- Job: push a stamping die's stripper plate away from the punch holder, returning the energy of every press stroke.
- Datum: the fixed seat, flat and square to the axis. The moving seat is parallel to it, 102 mm away when the spring is free (within 1%) and 71.4 mm away at full travel.
- Around it: a 25 mm hole. Through it: a 12.5 mm rod. Either may be absent, so play on each is at most 1 mm on diameter, measured on the finished part.
- Rate: 73 N/mm, within 10%, so up to about 2,460 N at full travel. The coils must not touch.
- Each end bears over at least 240 degrees.
- Duty: up to 200 strokes a minute, mostly to 20.4 mm of travel; oil, damp, up to 100 C.
- A first full stroke may cost no more than 0.25 mm of length.
- Quantity: 50,000 a year.

Hole and rod leave a 6.25 mm ring, and the spring must be guided by either one. The wire is therefore 5.5 mm wide, between diameters of 24.2 and 13.2 mm, which leaves 0.68 and 0.58 mm of play under 0.06 mm of powder.

Axial thickness is a separate choice. At 4.2 mm, 14 active turns give about 77 N/mm and close after 34.2 mm, beyond the 30.6 mm needed.

Each end closes to a 4.32 mm pitch for 1.125 turns. It is ground flat for 275 degrees, down to a 0.9 mm tip whose outer corner is chamfered clear of the next turn.

The material is chrome-silicon spring steel, CNC-coiled annealed because the bend strains its edges by 29%, then hardened to 52 HRC. The bore side would yield on the first full stroke, so the spring is coiled and ground to 103 mm and preset to 102 mm. Shot-peening protects the bore from fatigue; life and set remain to be tested.

The model, in CadQuery:

```python
"""Die spring."""

import cadquery as cq

FREE_LENGTH = 102  # as sold, within 1%
SET = 1  # coiled, ground and drawn so much longer; the bought-in presetting takes it out
HOLE_D, ROD_D = 25, 12.5  # the ISO 10243 pocket and guide rod
OUTSIDE_D = HOLE_D - 0.8  # room for the coat, and to swell under load
BORE_D = ROD_D + 0.7
WIRE_T = 4.2  # along the axis
WIRE_R = 1.5  # corners of the wire
ACTIVE_TURNS = 14
TIP_TURNS = 1 / 8  # each tip lies on the next turn for this far
TIP_T = 0.9  # what grinding leaves of the wire at its end
TIP_INSET = 0.7  # the tip's outer corner is chamfered so far in from the outside of the coil
TIP_CHAMFER = (45, 15)  # its tilt from the ground face, which clears the next turn, and its slant from the tangent
COAT = 0.06  # powder; it bridges the gap under each tip
GROUND_LENGTH = FREE_LENGTH + SET
WIRE_W = (OUTSIDE_D - BORE_D) / 2
COIL_R = (OUTSIDE_D - WIRE_W) / 2
END_TURNS = 1 + TIP_TURNS
END_PITCH = WIRE_T + 2 * COAT
START_Z = TIP_T - WIRE_T / 2
PITCH = (GROUND_LENGTH - 2 * START_Z - 2 * END_TURNS * END_PITCH) / ACTIVE_TURNS


def coil(z, after, turns, pitch):
    """Right-hand turns of wire that begin at height z, so many turns after the tip."""
    path = cq.Wire.makeHelix(pitch, turns * pitch, COIL_R, center=cq.Vector(0, 0, z))
    section = cq.Sketch().rect(WIRE_W, WIRE_T).vertices().fillet(WIRE_R)
    return (
        cq.Workplane("XZ", origin=(COIL_R, 0, z))
        .placeSketch(section)
        .sweep(path, isFrenet=True)
        .rotate((0, 0, 0), (0, 0, 1), 360 * after)
    )


# Everything below the ground face
below = cq.Workplane("XY").box(2 * OUTSIDE_D, 2 * OUTSIDE_D, OUTSIDE_D).translate((0, 0, -OUTSIDE_D / 2))
tip_chamfer = (
    below.rotate((0, 0, 0), (0, 1, 0), -TIP_CHAMFER[0])
    .rotate((0, 0, 0), (0, 0, 1), -TIP_CHAMFER[1])
    .translate((OUTSIDE_D / 2 - TIP_INSET, 0, 0))
)

# Blunt tip: the coiler crops the wire square, not on the slant
tip = coil(START_Z, 0, TIP_TURNS, END_PITCH).cut(tip_chamfer).cut(below)
# Closed turn, ground flat for 275 degrees from the tip
closed_turn = coil(START_Z + TIP_TURNS * END_PITCH, TIP_TURNS, 1, END_PITCH).cut(below)
end = closed_turn.union(tip, glue=True, tol=1e-3)

far_end = (
    end.rotate((0, 0, 0), (1, 0, 0), 180)
    .rotate((0, 0, 0), (0, 0, 1), 360 * (2 * END_TURNS + ACTIVE_TURNS))
    .translate((0, 0, GROUND_LENGTH))
)

# The lengths of wire only touch, end to end
spring = (
    coil(START_Z + END_TURNS * END_PITCH, END_TURNS, ACTIVE_TURNS, PITCH)
    .union(end, glue=True, tol=1e-3)
    .union(far_end, glue=True, tol=1e-3)
)

result = spring
```
